Two equal gears in the side of a robot's wrist are too far apart to mesh. An intermediate gear links them.

- Neighbours: 22 teeth, module 2, pressure angle 20°, one on each side, each 44 mm from this gear's axis.
- Along the axis, from the inner end of the bearings, their teeth run from 1.5 to 11.5 mm.
- It turns on a fixed 12 mm pin, on two bought ball bearings of 12 x 24 x 6 mm. Their inner rings are clamped with a 1 mm shim between them, 13 mm in all.
- Peak torque at a neighbour 10.7 N m, in both directions, at up to 3,420 rpm.
- It runs in grease, and play here shows at the tool.
- 800 a year.

A centre distance of 44 mm at module 2 leaves one answer: 22 teeth. They are 10 mm wide, in line with the neighbours. Each mesh pushes with 10.7 / 0.022 = 490 N. The two pushes add up, so the bearings share about 980 N.

An idler's teeth are bent both ways in every turn. I make it from 16MnCr5, hobbed and then case-hardened. Each tooth is thinned by 0.07 mm, enough for a mesh that does not bind, with little play.

The bearings sit inside the gear, directly under the teeth, so the load does not tilt it. Their seats are ground 0.015 mm under the 24 mm rings, which keeps them tight. A 1 mm rib between the outer rings matches the shim and fixes the gear endways. Between seat and tooth root 7.5 mm of steel remains. Short 32 mm hubs bring the body to the full 13 mm width.

CAD program (CadQuery, mm):

```python
"""Idler."""

import math
import cadquery as cq

LEAD_IN = 0.5
BEARING = (12, 24, 6)  # 6901
SEAT_FIT = 0.015
SHIM = 1
MODULE = 2
PRESSURE_ANGLE = 20
SIDE_BACKLASH = 0.07
TEETH, WIDTH, BORE, HUB, HUB_LONG, NOSE = 22, 10, 21, 32, 1.5, 1.5


def polar(radius, angle):
    return radius * math.cos(math.radians(angle)), radius * math.sin(math.radians(angle))


def half_tooth(teeth, module, radius, backlash):
    """Half the angle that an involute tooth takes up at a radius."""
    pitch_r = module * teeth / 2
    base_r = pitch_r * math.cos(math.radians(PRESSURE_ANGLE))

    def roll(r):
        a = math.acos(min(base_r / r, 1))
        return math.tan(a) - a

    return math.degrees((math.pi * module / 2 - backlash) / (2 * pitch_r) + roll(pitch_r) - roll(radius))


def spur_gear(teeth, backlash, width, level):
    """The toothed disc; a tooth lies toward +x."""
    radii = [MODULE * (teeth / 2 + rise) for rise in (-1.25, -0.7, -0.2, 0.4, 1)]
    profile = cq.Workplane("XY", origin=(0, 0, level))
    for k in range(teeth):
        rising, falling = (
            [polar(r, 360 * k / teeth + side * half_tooth(teeth, MODULE, r, backlash)) for r in radii]
            for side in (-1, 1)
        )
        profile = profile.lineTo(*rising[0]) if k else profile.moveTo(*rising[0])
        profile = (
            profile.spline(rising[1:], includeCurrent=True)
            .lineTo(*falling[-1])
            .spline(falling[-2::-1], includeCurrent=True)
        )
    return profile.close().extrude(width)


def make_idler():
    wide = BEARING[2]
    end = HUB_LONG + WIDTH + NOSE
    seat = (BEARING[1] - SEAT_FIT) / 2

    hub = cq.Workplane("XY").circle(HUB / 2).extrude(end)

    # A bearing seat with its lead-in at each end, and the shoulder between them
    bores = (
        cq.Workplane("XZ")
        .polyline([
            (0, 0),
            (seat + LEAD_IN, 0),
            (seat, LEAD_IN),
            (seat, wide),
            (BORE / 2, wide),
            (BORE / 2, wide + SHIM),
            (seat, wide + SHIM),
            (seat, end - LEAD_IN),
            (seat + LEAD_IN, end),
            (0, end),
        ])
        .close()
        .revolve(360, (0, 0), (0, 1))
    )
    return spur_gear(TEETH, SIDE_BACKLASH, WIDTH, HUB_LONG).union(hub).cut(bores)


result = make_idler()
```
